Please draw the pinion that sits on the motor of a robot's last axis.

Lengths count from the collar on the motor's shaft. The shaft is 19 mm in diameter and runs 33 mm past the collar. It has a 6 mm key and an M6 thread in its end.

The pinion drives a wheel with 40 teeth of module 2 and a 20° pressure angle, on fixed centres 72 mm apart. The wheel's teeth lie between 20 and 34 mm from the collar. The mesh should have 0.18 mm of backlash, shared equally by the two gears.

The motor peaks at 15 N m and can run at 5,000 rpm, forward and back. The gears run in grease in a closed housing. The motor must come out with its pinion on, through a 76 mm hole. We make 400 robots a year, with one pinion in each.

Centres of 72 mm with a 40-tooth wheel leave 32 teeth for the pinion. Its tip diameter is 68 mm, which passes the 76 mm hole.

The tooth force is only 15 / 0.032 = 470 N, but it reverses all day. So the gear is 16MnCr5, turned, broached, hobbed and case-hardened, and the bore is ground afterwards. The flanks stay as hobbed. Each tooth is thinned by 0.09 mm, the pinion's half of the backlash.

The teeth are 16 mm wide, from 18 to 34 mm, so they cover the wheel's 14 mm with 2 mm over. Between them and the collar is a plain 36 mm hub, which carries the bore along the shaft.

The whole pinion is 34 mm long, 1 mm more than the shaft. A washer under the end screw therefore presses on the pinion and not on the shaft, and clamps it against the collar. The keyway runs right through, so it can be broached.

The part in CadQuery (millimetres):

```python
"""J6 pinion."""

import math
import cadquery as cq

SHAFT = (19, 40)  # of the motor: diameter, length
KEY = 6
MOTOR_COLLAR = 7
KEYWAY = 2.8  # DIN 6885: depth in the hub
MODULE = 2
BACKLASH = 0.18
PINION_TEETH = 32
WHEEL_WIDTH = 14
EDGE = 0.5
HUB = 36

WRIST_PINION_WEB = SHAFT[1] - MOTOR_COLLAR + 1


def involute_gap(pitch_r, module, radius):
    """Half the angle that a tooth gap spans at a radius; 20 degrees of pressure angle."""
    roll = lambda angle: math.tan(angle) - angle
    pressure = math.acos(min(1, pitch_r * math.cos(math.radians(20)) / radius))
    return (math.pi * module + BACKLASH) / (4 * pitch_r) - roll(math.radians(20)) + roll(pressure)


def tooth_gaps(module, teeth, start, end):
    """The gaps between hobbed spur teeth, the first tooth on +x."""
    r = module * teeth / 2
    radii = [r + module * k for k in (-0.9, -0.45, 0, 0.5, 1.1)]
    angles = [involute_gap(r, module, q) for q in radii]
    flank = [(q * math.cos(a), q * math.sin(a)) for q, a in zip(radii, angles)]
    other = [(x, -y) for x, y in flank]
    root = r - 1.25 * module
    floor = (math.pi / 4 - 1.25 * math.tan(math.radians(20))) * module + BACKLASH / 4
    gap = (
        cq.Workplane("XY", origin=(0, 0, start))
        .moveTo(*flank[0])
        .spline(flank[1:], includeCurrent=True)
        .lineTo(*other[-1])
        .spline(other[-2::-1], includeCurrent=True)
        .lineTo(root, -floor)
        .lineTo(root, floor)
        .close()
        .extrude(end - start)
        .val()
    )
    return cq.Workplane("XY").polarArray(0, 180 / teeth, 360, teeth).eachpoint(lambda loc: gap.moved(loc))


def tip_diameter(module, teeth):
    return module * (teeth + 2)


end = WRIST_PINION_WEB
shoulder = end - WHEEL_WIDTH - 2
bore_r, hub_r, tip_r = SHAFT[0] / 2, HUB / 2, tip_diameter(MODULE, PINION_TEETH) / 2

# (radius, z) of the turned blank, with its outer corners and bore chamfered
gear = (
    cq.Workplane("XZ")
    .polyline([
        (bore_r + EDGE, 0),
        (hub_r - EDGE, 0),
        (hub_r, EDGE),
        (hub_r, shoulder),
        (tip_r - EDGE, shoulder),
        (tip_r, shoulder + EDGE),
        (tip_r, end - EDGE),
        (tip_r - EDGE, end),
        (bore_r + EDGE, end),
        (bore_r, end - EDGE),
        (bore_r, EDGE),
    ])
    .close()
    .revolve(360, (0, 0, 0), (0, 1, 0))
)

hub_keyway = cq.Workplane("XY").box(bore_r + KEYWAY, KEY, end, centered=(False, True, False))

result = gear.cut(hub_keyway).cut(tooth_gaps(MODULE, PINION_TEETH, shoulder, end))
```
